If control of the painting robot's waist is lost, this piece must halt it and leave base and turret fit for use. The waist normally turns ±170°; contact should come between 171° and 173° either way.

Take the centre of the pocket floor in the base's roof as datum. The pocket measures 34.2 mm radially by 56.2 mm across, with 7.5 mm corners. As the cast roof has draft, it is 6 mm deep at its left and right ends and 6.7 mm in the middle. It has two M6 threads, 12 mm deep, 20 mm to either side. The waist axis is 110 mm ahead. Under the turret a pin in a 22 mm urethane sleeve swings on a 103 mm radius. The sleeve's lower end passes 23 mm above the floor, and the turret's underside 35 mm above.

A runaway brings 147 J. Keep the force on the pin below 15 kN. We need 300 a year.

The block has to absorb 147 J at a limited force, so I let it bend. Soft S235 does that without cracking; a hard block would pass the blow on to the castings.

It is milled from flat bar as a foot with an upright blade. The blade is 8 mm thick. With the sleeve's 11 mm radius, contact comes at 180° − asin(15/103) = 171.6° on both sides. It is 34 mm long radially. At a flow stress of about 330 MPa it bends at 330 × 34 × 8²/4 = 180 N m, so 147 J turn it through 0.82 rad, or 47°. Acting 17 mm above the root radii, the force starts near 180/0.017 = 10.6 kN. I expect up to 12 kN as the blade leans, which a test must confirm.

The top stands at 33 mm, 2 mm under the turret, and overlaps the sleeve by 10 mm. Root radii of 3 mm ease the bend. The 34 × 56 × 8 mm foot fits the pocket, whose walls take the side force, and two M6 screws hold it down.

CAD program (CadQuery, mm):

```python
"""Stop block."""

import cadquery as cq

CLEAR = {3: 3.4, 4: 4.5, 5: 5.5, 6: 6.6, 8: 9, 10: 11}

STOP_BLOCK, STOP_BLADE = (34, 56, 8), (8, 33, 3)  # its foot; thickness, top and root radius of its blade
STOP_CORNER = 8
STOP_SCREWS = (-20, 20)

(length, width, foot), (blade, top, root) = STOP_BLOCK, STOP_BLADE

stop = (
    cq.Workplane("XY")
    .box(length, width, foot, centered=(True, True, False))
    .edges("|Z")
    .fillet(STOP_CORNER)
)
stop = stop.union(cq.Workplane("XY").box(length, blade, top, centered=(True, True, False)))
stop = stop.edges(cq.selectors.BoxSelector((-1, -blade, foot - 1), (1, blade, foot + 1))).fillet(root)

result = (
    stop.faces("<Z")
    .workplane(origin=(0, 0, 0))
    .pushPoints([(0, y) for y in STOP_SCREWS])
    .hole(CLEAR[6], foot)
)
```
